Four of these carry a pool-floor cleaner, making 240,000 a year. Each runs free at about 40 rpm under water and may take 80 N when the machine is set down full on two wheels. From the wheel's inner face, 2 mm clear of the body, a plain bush enters: 12.08 mm across at the face and tapering to 11.6 mm, 22.4 mm long. A soft TPE tyre, 128 mm across and 34.5 mm wide, is to be bonded round the outside. On the outer side a 13 mm axle head stands from 22.7 to 27.7 mm, and a cap with a 22 mm spigot and a 24 mm head, 1.8 mm thick, covers it; a snap ring on the spigot, 22.7 mm across, lies 5 mm under the head. Water must drain out freely.

The tyre has to bond, so the wheel is PP, which takes a TPE moulded onto it, and is itself injection moulded.

The rim is 117 mm across and 3 mm thick, which leaves 5.5 mm for the tyre's radius. A 2.5 mm web near the outer face joins it to an 18 mm hub, and a core hollows the rest from behind, which keeps every section to about 3 mm.

Five rounded openings pass through the web. Each has its own wall, 2.3 mm thick at the web, that runs back to the inner face; these walls stiffen the web and let water through. In front of the web they stand clear of the rim: run into it, they would make a ring 6.4 mm thick, which would sink and cool slowly. So the rim is opened there, to 110.4 mm across at the outer face and 110.2 mm at the web, which leaves 3 mm of rim and a gap of 1.1 mm at the web.

The hub is 22 mm long and tapers with the bush, so the press fit is 0.08 mm all along. Beyond it a 22 mm socket clears the axle's head and has a groove for the cap's snap ring. The groove's outer side slopes at 45 degrees, since a square one would tear as the socket's core is drawn out; the core, drawn last, stretches the warm PP by 0.78 mm in 22, or 3.5%, and comes free. The cap's designer is asked to slope the outer side of its ring to match, at 45 degrees from the 22.7 mm crest in to the spigot.

The model, in build123d:

```python
"""Wheel."""

import functools
import math
from build123d import *

WALL = 3
SKIN = 2.5
WHEEL_W = 35.5
RIM_R, RIM_LIP_R, RIM_GAP, WEB_Z = 58.5, 55.1, 1.1, 31  # in front of the web this gap parts the rim from the pockets' walls
POCKETS, SPOKE_HALF, POCKET_TIP_R, POCKET_CORNER_R, LOOP_T = 5, 4.6, 11, 7, 2.3
POCKET_BACK, POCKET_BACK_R = 0.42, 38  # the pockets narrow to this share, about this radius
HUB_D = 18
HUB_L = 22
CAP_BORE = 22
CAP_T = 1.8
CAP_BEAD = 0.35
CAP_BEAD_Z = 5
BUSH_D = 12
BUSH_TAPER = 0.24


def polar(radius, degrees):
    return radius * math.cos(math.radians(degrees)), radius * math.sin(math.radians(degrees))


def outline(points, plane=Plane.XY, grow=0.0):
    """A face from corners (u, v) or (u, v, radius), moved outward by grow."""
    corners = [Vector(p[0], p[1]) for p in points]
    turning = math.copysign(1, sum(a.cross(b).Z for a, b in zip(corners, corners[1:] + corners[:1])))
    runs = []
    for k, corner in enumerate(corners):
        into, away = (corner - corners[k - 1]).normalized(), (corners[(k + 1) % len(corners)] - corner).normalized()
        sides = [Vector(way.Y, -way.X) * turning for way in (into, away)]
        corner += (sides[0] + sides[1]) * (grow / (1 + into.dot(away)))
        if len(points[k]) == 2:
            runs.append([corner])
            continue
        radius = max(points[k][2] + grow * math.copysign(1, into.cross(away).Z * turning), 0.3)
        half = math.acos(into.dot(away)) / 2
        crown = corner + (away - into).normalized() * (radius / math.cos(half) - radius)
        runs.append([corner - into * radius * math.tan(half), crown, corner + away * radius * math.tan(half)])
    edges = []
    for run, following in zip(runs, runs[1:] + runs[:1]):
        edges += [Edge.make_three_point_arc(*run)] if len(run) == 3 else []
        edges += [Edge.make_line(run[-1], following[0])] if (run[-1] - following[0]).length > 1e-6 else []
    return plane * Face(Wire(edges))


def section(points):
    """A half section (radius, z) to revolve about Z."""
    return outline(points, Plane.XZ)


def spun(points):
    return Solid.revolve(section(points), 360, Axis.Z)


def round_z(shape, angles):
    return [shape.rotate(Axis.Z, angle) for angle in angles]


def spaced(count, first=0):
    return [first + 360 * k / count for k in range(count)]


CUT, KEEP = dict(mode=Mode.SUBTRACT), dict(mode=Mode.INTERSECT)


@functools.cache
def pocket(grow):
    """One of the wheel's rounded three-cornered openings, about +x."""
    apex = SPOKE_HALF / polar(1, 180 / POCKETS)[1]
    far = polar(2 * RIM_R, 180 / POCKETS + 1.5)
    with BuildSketch() as opening:
        add(outline([(apex, 0, POCKET_TIP_R), (apex + far[0], -far[1]), (apex + far[0], far[1])], grow=grow))
        add(Face(Wire.make_circle(RIM_LIP_R - RIM_GAP + grow)).rotate(Axis.Z, 180), **KEEP)
        fillet(opening.vertices().group_by(Axis.X)[-1], POCKET_CORNER_R + grow)
    return opening.face().outer_wire()


def funnel(grow, back):
    """A pocket from the web down to the wheel's back."""
    small = pocket(grow).translate((-POCKET_BACK_R, 0, 0)).scale(back, about=(0, 0, 0)).translate((POCKET_BACK_R, 0, 0))
    return Solid.make_loft([small, pocket(grow).translate((0, 0, WEB_Z))], ruled=True)


def loop(low, high):
    return Solid.make_loft([pocket(low).translate((0, 0, WEB_Z)), pocket(high).translate((0, 0, WHEEL_W - 0.5))], ruled=True)


def wheel_pockets():
    return round_z(funnel(-LOOP_T, POCKET_BACK), spaced(POCKETS, 180 / POCKETS))


def cap_bead(grow):
    """About the hub cap's shoulder; the outer side slopes at 45 degrees, so that the socket's core comes free."""
    crest = CAP_BORE / 2 + CAP_BEAD + grow
    return spun([(crest - 0.7, -CAP_BEAD_Z - 1.9 - 5 * grow), (crest, -CAP_BEAD_Z - 0.4 - 5 * grow), (crest, 5 * grow - CAP_BEAD_Z), (crest - 0.7, 5 * grow - CAP_BEAD_Z + 0.7)])


face, under, bore, places = WHEEL_W - 0.5, WEB_Z - SKIN, CAP_BORE / 2, spaced(POCKETS, 180 / POCKETS)
with BuildPart() as wheel:
    revolve(section([(BUSH_D / 2, 0), (HUB_D / 2 - 0.3, 0), (HUB_D / 2, HUB_L - SKIN), (bore + SKIN - 0.1, HUB_L - SKIN), (bore + SKIN + 0.1, under), (RIM_R - WALL - 0.3, under), (RIM_R - WALL, 0), (RIM_R, 0), (RIM_R - 0.4, face - 1), (RIM_R - 1.4, face),
                     (RIM_LIP_R + 0.1, face), (RIM_LIP_R, WEB_Z), (bore + SKIN + 0.7, WEB_Z), (bore + SKIN + 0.4, WHEEL_W - CAP_T), (bore + 0.05, WHEEL_W - CAP_T), (bore - 0.1, HUB_L), (BUSH_D / 2 - BUSH_TAPER, HUB_L)]), Axis.Z)
    add(round_z(funnel(0, POCKET_BACK + 0.09), places))
    add(round_z(loop(0, -0.3), places))
    add(wheel_pockets(), **CUT)
    add(cap_bead(0.03).translate((0, 0, WHEEL_W - CAP_T)), **CUT)
    add(round_z(loop(-LOOP_T, 0.3 - LOOP_T), places), **CUT)

result = wheel.part
```
